On top of a servo motor, this box turns the power leads from vertical to a sideways socket. Heights are from its underside, x is across the motor from the middle of its screws.
- Motor: flat bare pad under a 1 mm gasket; M5 threads 41 across by 53 along; leads rise between x = -10 and 4; an earth screw stands at x = -20 and must stay inside the seal.
- Power socket, facing left: flange 38.1 square, M3 screws 29.4 square, rear spigot 25.6 across. Its plug's nut is 37.3 across and must clear a sheet hood 8.8 above the underside.
- A lid opposite, 40 square with a 24 mm O-ring and two M3 screws 33 apart, gives access for wiring.
- The hood's opening is 71 wide. Height limit: 68.
- IP65 against dust and splashes; it must carry the protective earth. Yearly need: 1,000.

The plug decides the height. With the socket's axis at 32, the nut's lower edge is at 32 - 18.65 = 13.35, which clears the hood by 4.5 mm. The box then ends at 52.

A356 from a two-part gravity die, foot up, gives a hollow body with one draft direction; three sides are milled afterwards. The metal also carries the earth from the motor to socket and lid. The gasket insulates, so the earth comes up through the four M5 screws, which need toothed washers under their heads to cut the box's paint; the milled faces under socket and lid must stay bare.

The foot is 60 × 66, with bosses 8 high for the M5 screws. The body sits off centre, from x = -31 to 10, so that its room, 31 × 25 at the foot, takes in both the leads and the earth screw. The walls on the socket's and the lid's side start at 5 mm, and the roof is 5 mm.

One 22 mm bore runs through both sides, so the lid's opening lies straight behind the socket and the wires can be reached. On the left it widens to 26 for the socket's spigot. An inner rib thickens the lid's wall, which keeps its threads blind and the seal whole.

CAD program (build123d, mm):

```python
"""Power box."""

import math
from build123d import *

DRAFT = 2
FOOT, FOOT_T, FOOT_BOSS_D, FOOT_BOSS_H, FOOT_SCREWS = (60, 66), 4, 10, 8, (41, 53)
BOX_LEFT, BOX_RIGHT, BOX_W, BOX_H, BOX_LEDGE = -31, 10, 42, 52, 3
BOX_WALL, BOX_ROOM_W, BOX_PORT_D, BOX_RIB = 5, 25, 22, (4, 7)  # the rib keeps the lid's threads blind
POWER_H = 32
POWER_PITCH = 29.4
POWER_SEAT = (26, 7)
LID_SCREW_PITCH = 33
TAP_DRILL = {2.5: 2.05, 3: 2.5, 4: 3.3, 5: 4.2, 6: 5, 8: 6.8}
CLEARANCE = {2.5: 2.9, 3: 3.4, 4: 4.5, 5: 5.5, 6: 6.6}
LEAN = math.tan(math.radians(DRAFT))
ON_BASE = (Align.CENTER, Align.CENTER, Align.MIN)
UNDER = (Align.CENTER, Align.CENTER, Align.MAX)


def grid(x, y):
    return [(x / 2, y / 2), (-x / 2, y / 2), (-x / 2, -y / 2), (x / 2, -y / 2)]


def outline(points, plane=Plane.XY):
    """A face through points (u, v), or (u, v, radius) for a rounded corner."""
    with BuildSketch() as sketch:
        Polygon(*[p[:2] for p in points], align=None)
        for u, v, radius in (p for p in points if len(p) == 3):
            fillet(sketch.vertices().sort_by_distance((u, v, 0))[0], radius)
    return plane * sketch.sketch.face()


def bore(places, d, depth, drilled=None):
    """Holes that go down the z of each place. A tapped one has its thread's diameter to depth, and its core hole, with the drill's point, to drilled."""
    with BuildPart() as tool:
        with Locations(*places):
            Cylinder(d / 2, depth, align=UNDER)
            if drilled:
                core = TAP_DRILL[d] / 2
                Cylinder(core, drilled, align=UNDER)
                with Locations(Location((0, 0, -drilled), (180, 0, 0))):
                    Cone(core, 0, core * math.tan(math.radians(20)), align=ON_BASE)
    return tool.part


def facing(point, normal):
    return Location(Plane(point, z_dir=normal))


def rears(points, z):
    return [facing((*p, z), (0, 0, 1)) for p in points]


BOX_ROOM = (BOX_RIGHT - BOX_LEFT - 2 * BOX_WALL, BOX_ROOM_W)
BOX_MIDDLE = (BOX_LEFT + BOX_RIGHT) / 2
POWER_SCREWS = grid(POWER_PITCH, POWER_PITCH)
LID_SCREWS = [(0, LID_SCREW_PITCH / 2), (0, -LID_SCREW_PITCH / 2)]


def power_box_body():
    """The cast shape, with the foot and both side faces to size."""
    lean = BOX_H * LEAN / 2
    with BuildPart() as box:
        ledge = BOX_RIGHT + BOX_LEDGE
        extrude(outline([(-BOX_W / 2 - lean, 0), (BOX_W / 2 + lean, 0), (BOX_W / 2 - lean + 0.5, BOX_H, 1), (-BOX_W / 2 + lean - 0.5, BOX_H, 1)], Plane.YZ.offset(BOX_LEFT)), amount=ledge - BOX_LEFT, dir=(1, 0, 0))
        extrude(outline([(ledge, 0), (ledge, BOX_H), (BOX_RIGHT, BOX_H), (BOX_RIGHT, FOOT_BOSS_H), (ledge - FOOT_BOSS_H * LEAN, FOOT_BOSS_H)], Plane.XZ), amount=BOX_W, both=True, mode=Mode.SUBTRACT)
        with BuildSketch():
            RectangleRounded(*FOOT, 3)
        extrude(amount=FOOT_T, taper=DRAFT)
        with Locations(*grid(*FOOT_SCREWS)):
            Cone(FOOT_BOSS_D / 2 + FOOT_BOSS_H * LEAN, FOOT_BOSS_D / 2, FOOT_BOSS_H, align=ON_BASE)
        with BuildSketch():
            with Locations((BOX_MIDDLE, 0)):
                RectangleRounded(*BOX_ROOM, 5)
        extrude(amount=BOX_H - BOX_WALL, taper=DRAFT, mode=Mode.SUBTRACT)
        with BuildSketch():
            with Locations((BOX_RIGHT - BOX_WALL - BOX_RIB[0], 0)):
                RectangleRounded(BOX_RIB[0] + 2.5, BOX_RIB[1], 2, align=(Align.MIN, Align.CENTER))
        extrude(amount=BOX_H - BOX_WALL + 1, taper=-DRAFT)
    return box.part


with BuildPart() as box:
    add(power_box_body())
    add(bore(rears(grid(*FOOT_SCREWS), FOOT_BOSS_H), CLEARANCE[5], FOOT_BOSS_H), mode=Mode.SUBTRACT)
    add(bore([facing((BOX_LEFT, 0, POWER_H), (-1, 0, 0))], BOX_PORT_D, BOX_RIGHT - BOX_LEFT), mode=Mode.SUBTRACT)
    add(bore([facing((BOX_LEFT, 0, POWER_H), (-1, 0, 0))], *POWER_SEAT), mode=Mode.SUBTRACT)
    add(bore([facing((BOX_LEFT, y, POWER_H + z), (-1, 0, 0)) for y, z in POWER_SCREWS], 3, 8.5, 10), mode=Mode.SUBTRACT)
    add(bore([facing((BOX_RIGHT, y, POWER_H + z), (1, 0, 0)) for y, z in LID_SCREWS], 3, 6.5, 7.5), mode=Mode.SUBTRACT)

result = box.part
```
